Children will poke at the loudspeaker of this serving robot, so it needs a cover that lets the sound out. It sits on a flat face over a 112 mm opening. Around that, four screw heads, 5.7 mm wide and 1.65 mm high, stand on a 123 mm circle. Screws can be driven into supports behind the face 70 mm to each side of the centre, and another screw head stands 86 mm from it. A 16 g dust sensor will be stuck on the front; its plug has to pass 18 mm left of the centre and 28.5 mm below it. Dry indoor air, five a year.

The cover has to lie flat on the face and yet clear the speaker's screw heads. It is routed from 5 mm ABS sheet: a 158 mm disc, hollowed 3 mm deep from behind to a radius of 66 mm. The heads reach 64.4 mm and stand 1.65 mm high, so they fit inside. That leaves a 2 mm front and a full 5 mm rim for the two 3.4 mm screw holes.

The slots are 2.2 x 6.4 mm, too narrow for a child's finger. Ten rows hold 246 of them, about 3,200 mm², a third of the speaker's opening. Four slots run into one 14.2 mm window at the dust sensor's plug.

It is cut face down, then turned over for a 3 mm bevel that takes the sharp edge off the front.

CAD program (FreeCAD, mm):

```python
"""Grille."""

import math
import FreeCAD as App
import Part
from FreeCAD import Vector

CLEAR = {2.2: 2.5, 3: 3.4, 4: 4.5, 5: 5.5}  # clearance holes
GRILLE_Z, GRILLE_D, GRILLE_H, GRILLE_T, GRILLE_RING, GRILLE_SCREW_X = 311, 158, 5, 2, 13, 70
SLOT_FIELD, SLOT_ROWS, SLOT_ROW, SLOT_PITCH, SLOT = 122, 10, 11.4, 4, (2.2, 6.4)
GRILLE_ROWS = [(y, int(math.sqrt((SLOT_FIELD / 2 - 1) ** 2 - y**2) / SLOT_PITCH))  # height, and slots on each side of the middle one
               for y in ((k - (SLOT_ROWS - 1) / 2) * SLOT_ROW for k in range(SLOT_ROWS))]
DUST_LEAD = (-18, 282.5)
DUST_WINDOW = 3 * SLOT_PITCH + SLOT[0]


def turned(*corners):
    """A round piece about z, from the (radius, z) corners of its half section."""
    points = [Vector(x, 0, z) for x, z in corners]
    face = Part.Face(Part.makePolygon(points + points[:1]))
    return face.revolve(Vector(0, 0, 0), Vector(0, 0, 1), 360)


def slot_cutter(width, length, height):
    """An upright slot along y with round ends, centred on the origin."""
    r, y = width / 2, (length - width) / 2
    wire = Part.Wire([
        Part.makeLine(Vector(r, -y, 0), Vector(r, y, 0)),
        Part.Arc(Vector(r, y, 0), Vector(0, y + r, 0), Vector(-r, y, 0)).toShape(),  # round ends
        Part.makeLine(Vector(-r, y, 0), Vector(-r, -y, 0)),
        Part.Arc(Vector(-r, -y, 0), Vector(0, -y - r, 0), Vector(r, -y, 0)).toShape(),
    ])
    return Part.Face(wire).extrude(Vector(0, 0, height))


r, field = GRILLE_D / 2, GRILLE_D / 2 - GRILLE_RING
body = turned((r, 0), (r, GRILLE_T), (r - GRILLE_H + GRILLE_T, GRILLE_H), (0, GRILLE_H), (0, GRILLE_H - GRILLE_T), (field, GRILLE_H - GRILLE_T), (field, 0))

# the cutters stand out 1 mm below and above the grille
depth = GRILLE_H + 2
window_x, window_y = DUST_LEAD[0], DUST_LEAD[1] - GRILLE_Z
slot = slot_cutter(SLOT[0], SLOT[1], depth)
cutters = []
for y, count in GRILLE_ROWS:
    for k in range(-count, count + 1):
        x = k * SLOT_PITCH
        # the dust window takes the place of the slots inside it
        if abs(x - window_x) < DUST_WINDOW / 2 and abs(y - window_y) < SLOT[1] / 2:
            continue
        cutters.append(slot.translated(Vector(x, y, -1)))

window = Part.makeBox(DUST_WINDOW, SLOT[1], depth, Vector(window_x - DUST_WINDOW / 2, window_y - SLOT[1] / 2, -1))
upright = [e for e in window.Edges if e.BoundBox.ZLength > depth / 2]
cutters.append(window.makeFillet(SLOT[0] / 2, upright))

for x in (-GRILLE_SCREW_X, GRILLE_SCREW_X):
    cutters.append(Part.makeCylinder(CLEAR[3] / 2, depth, Vector(x, 0, -1)))

result = body.cut(cutters)
Part.show(result)
```
